- Top cover of a palm-sized ducted quadcopter: it protects the flight board and is the part customers see first.
- Datum: the frame's deck at the craft's centre; x to the left, y to the rear, z up.
- Four duct rims, radius 30.3, centred at x ±34, y ±34, rise to z 4.1. Their inlets must stay open.
- It can stand on 1.2 mm wide webs at z 0, crossing the centre line at y -22.6 and 34. There are also small ledges at z 1.7, x ±26.4, from 3.4 mm either side of y = 0 outward.
- Catches at x ±27, y 0: 0.7 proud outward, 1.8 wide, from z -5.0 to -3.5.
- Under it: board and screw heads to z 2.2, and an aerial wire to z 6.5 along the middle.
- Keep within x ±29.5, y 42 at the rear and z 19. Above the rims the camera's cage and its lead lean in, to x ±27 and y 38.5 at z 19.
- Removed for repairs without tools. 50,000 a year.

The ducts leave a four-pointed star of room, and the cover fills it: 56 mm across the wings and about 67 long. Its edges follow the rims 0.4 mm away and slope back above them, so that the inlets stay open. A raised spine gives the aerial wire its height. The cockpit and wing blisters are styling.

I mould it in ABS, which takes a gloss from a polished tool and can flex at a snap. The shell is 1.0 mm thick. Two posts run from the webs up into the roof, so a knock from above goes into the frame and not into the board.

A tab on each wing snaps over its catch. The tab springs out about 0.55 mm over a 6.9 mm arm, from the rim to the window's lower edge: a strain of 1.5 x 1.0 x 0.55 / 6.9² = 1.7%. That is just under the 1.8% or so that ABS takes at a single snap, so it is acceptable for occasional removal; frequent removal would call for about 1.1%. The tab windows need two slides in the mould; everything else draws vertically.

The part in build123d (millimetres):

```python
"""Canopy. Here z = 0 lies 30.5 below the frame's deck, the brief's datum; the deck is at DECK_Z."""

import math
from functools import cache
from build123d import *

DRAFT = 0.5
ON_BASE = (Align.CENTER, Align.CENTER, Align.MIN)
ROTOR_SPACING = 68
ARM = ROTOR_SPACING / 2
ROTORS = {
    "front right": ((-ARM, -ARM), 30, 1, -27),
    "front left": ((ARM, -ARM), 150, -1, 50),
    "rear left": ((ARM, ARM), 210, 1, -4),
    "rear right": ((-ARM, ARM), 330, -1, -26),
}
CENTRES = [rotor[0] for rotor in ROTORS.values()]
DECK_Z = 30.5
NOSE_WEB_Y = -22.6
TAIL_WEB_Y = 34
CATCH_TOP = 27
CATCH_Z = 25.5
CATCH_W = 1.8
CATCH_PLAY = 0.2
SHELL = 1.0
SKIRT_R, SKIRT_Z, WING_Z, WING_TIP, TAIL_Y = 30.7, 32.2, 35.7, 28, 40.5
NOSE_Y, NOSE_W, NOSE_L, CHIN_Z, CHIN_TO = -26.7, 7.6, 12, 29.6, -23.5
FUSELAGE = [(-28, 34.7, 5.0, 3.2, 35.3), (-16.5, 35.5, 7.6, 5.4, 37.1), (-5, WING_Z, 8.8, 5.0, 39.4), (6.5, WING_Z, 8.6, 3.4, 40.0),
            (18, 35.3, 7.2, 2.9, 38.7), (29.5, 34.6, 5.6, 2.6, 37.0), (41, 34.0, 4.8, 2.3, 35.3)]
COCKPIT_AT, COCKPIT_SLOPE = (0, -24.8, 34), 6
COCKPIT = [(0, 0), (2.6, 3.0), (9, 5.4), (19, 6.9), (25.5, 5.5), (29, 0)]
BLISTER_X, BLISTER = 18.2, [(2.8, 4.6, 1.1), (1.6, 1.4, 1.6)]
SHOULDER_BLEND = 0.7
TAB_W, TAB_BOTTOM, REST_D, REST_H = 4.4, 24, 1.6, 7


def taper(height, draft=DRAFT):
    return height * math.tan(math.radians(draft))


def facing_down(z):
    return Plane((0, 0, z), x_dir=(-1, 0, 0), z_dir=(0, 0, -1))


def turned(profile, axis=Axis.Z):
    """A round piece from its half section (radius, distance along the axis)."""
    with BuildPart() as piece:
        with BuildSketch(Plane.XZ if axis == Axis.Z else Plane.XY):
            Polygon(*profile, align=None)
        revolve(axis=axis)
    return piece.part


def fuselage_section(row, inset):
    """Deck, blend, sloping flank, round shoulder and crowned spine."""
    y, deck, base, spine, top = row
    deck, top, base, spine = deck - inset, top - inset, base - 0.45 * inset, spine - 0.45 * inset
    corner, foot, shoulder = Vector(base, y, deck), Vector(base + 1.6, y, deck), Vector(spine, y, top - 0.25)
    knee = corner + (shoulder - corner) * 0.25
    low, far = TAB_BOTTOM - 3 - inset, WING_TIP + 3
    flank, ridge = shoulder + (corner - shoulder).normalized() * SHOULDER_BLEND, Vector(spine - SHOULDER_BLEND, y, top - 0.14)
    right = [Edge.make_line((far, y, low), (far, y, deck)), Edge.make_line((far, y, deck), foot), Edge.make_bezier(foot, corner, knee), Edge.make_line(knee, flank),
             Edge.make_bezier(flank, shoulder, ridge)]
    crown = Edge.make_three_point_arc(ridge, (0, y, top), (-ridge.X, y, ridge.Z))
    return Face(Wire([*right, crown, *[edge.mirror(Plane.YZ) for edge in right[::-1]], Edge.make_line((-far, y, low), (far, y, low))]))


def canopy_plan(z, inset, back):
    """Nose, wing tips and tail at that height, each drawn back by that much."""
    with BuildSketch(Plane.XY.offset(z)) as plan:
        with BuildLine():
            nose = EllipticalCenterArc((0, NOSE_Y + NOSE_L + back), NOSE_W - inset - min(back, 0), NOSE_L - inset, start_angle=215, arc_size=110)
            tip, tail = WING_TIP - inset - back, TAIL_Y - inset - back
            Polyline(nose @ 1, (tip, (nose @ 1).Y), (tip, tail), (-tip, tail), (-tip, (nose @ 0).Y), nose @ 0)
        make_face()
    return plan.sketch.face()


@cache
def canopy_body(inset):
    """The canopy as a solid that runs on below its rim; with an inset, the room inside it."""
    low, knee, bevel = TAB_BOTTOM - 1 - inset, WING_Z - 0.9 - 0.55 * inset, 0.7
    r, lean, high = SKIRT_R + inset, taper(knee - low, 1), knee + 9
    scallop = turned([(0, low - 1), (r - lean, low - 1), (r, knee), (r + 9 * bevel, high), (0, high)])
    with BuildPart() as plan:
        loft([canopy_plan(low, inset, -lean), canopy_plan(knee - 0.2, inset, 0), canopy_plan(high - 0.2, inset, 9 * bevel)], ruled=True)
    with BuildPart() as egg:
        with BuildSketch():
            with BuildLine():
                length = COCKPIT[-1][0]
                points = [(0, inset), *[(radius - inset, along) for along, radius in COCKPIT[1:-1]], (0, length - inset)]
                Spline(points, tangents=[(1, 0), (-1, 0)], tangent_scalars=[0.9, 0.9])
                Line(points[-1], points[0])
            make_face()
        revolve(axis=Axis.Y)
    with BuildPart() as body:
        loft([fuselage_section(row, inset) for row in FUSELAGE])
        with Locations(Location(COCKPIT_AT, (COCKPIT_SLOPE, 0, 0)) * Location((0, 0, 0), (0, 90, 0))):
            add(egg.part)
        for y, radius, rise in BLISTER[:1] if inset else BLISTER:
            with Locations(*[(x, y, WING_Z + rise - radius) for x in (-BLISTER_X, BLISTER_X)]):
                add(capsule(radius - inset))
        add(plan.part, mode=Mode.INTERSECT)
        with Locations(*CENTRES):
            add(scallop, mode=Mode.SUBTRACT)
    return body.part


def capsule(radius):
    """A round nose at the origin, running back along +y."""
    with BuildPart() as piece:
        with BuildSketch(Plane.YZ):
            with BuildLine():
                RadiusArc((-radius, 0), (0, -radius), -radius)
                Polyline((0, -radius), (9, -radius), (9, 0), (-radius, 0))
            make_face()
        revolve(axis=Axis.Y)
    return piece.part


@cache
def canopy_reach(margin):
    """All above the canopy's rim, which dips at the chin and at the two tabs."""
    with BuildPart() as reach:
        with Locations((0, 0, SKIRT_Z)):
            Box(2 * margin, 2 * margin, margin, align=ON_BASE)
        with BuildSketch(facing_down(SKIRT_Z)):
            with Locations((0, CHIN_TO - 3)):
                Rectangle(2 * NOSE_W, 6)
        extrude(amount=SKIRT_Z - CHIN_Z, taper=3)
        with BuildSketch(facing_down(SKIRT_Z)):
            with GridLocations(2 * WING_TIP + 1, 0, 2, 1):
                Rectangle(6, TAB_W + 0.8)
        extrude(amount=SKIRT_Z - TAB_BOTTOM, taper=3)
    return reach.part


@cache
def canopy_rests():
    """Two posts that stand on the nose and tail webs; each ends inside the roof."""
    under_roof = canopy_body(SHELL / 2)
    with BuildPart() as rests:
        with Locations((0, NOSE_WEB_Y, DECK_Z), (0, TAIL_WEB_Y, DECK_Z)):
            Cone(REST_D / 2, REST_D / 2 + taper(REST_H, 1), REST_H, align=ON_BASE)
        add(under_roof, mode=Mode.INTERSECT)
    return rests.part


def tab_window(side):
    wide, high = CATCH_W + 2 * CATCH_PLAY, CATCH_TOP - CATCH_Z + 2 * CATCH_PLAY
    return Solid.make_box(4, wide, high, Plane((side * WING_TIP - 2, -wide / 2, CATCH_Z - CATCH_PLAY)))


@cache
def make_canopy():
    outer, room, reach, rests = canopy_body(0), canopy_body(SHELL), canopy_reach(TAIL_Y + 10), canopy_rests()
    with BuildPart() as canopy:
        add(outer)
        add(room, mode=Mode.SUBTRACT)
        add(reach, mode=Mode.INTERSECT)
        add(rests)
        add([tab_window(side) for side in (-1, 1)], mode=Mode.SUBTRACT)
    return canopy.part


result = make_canopy()
```
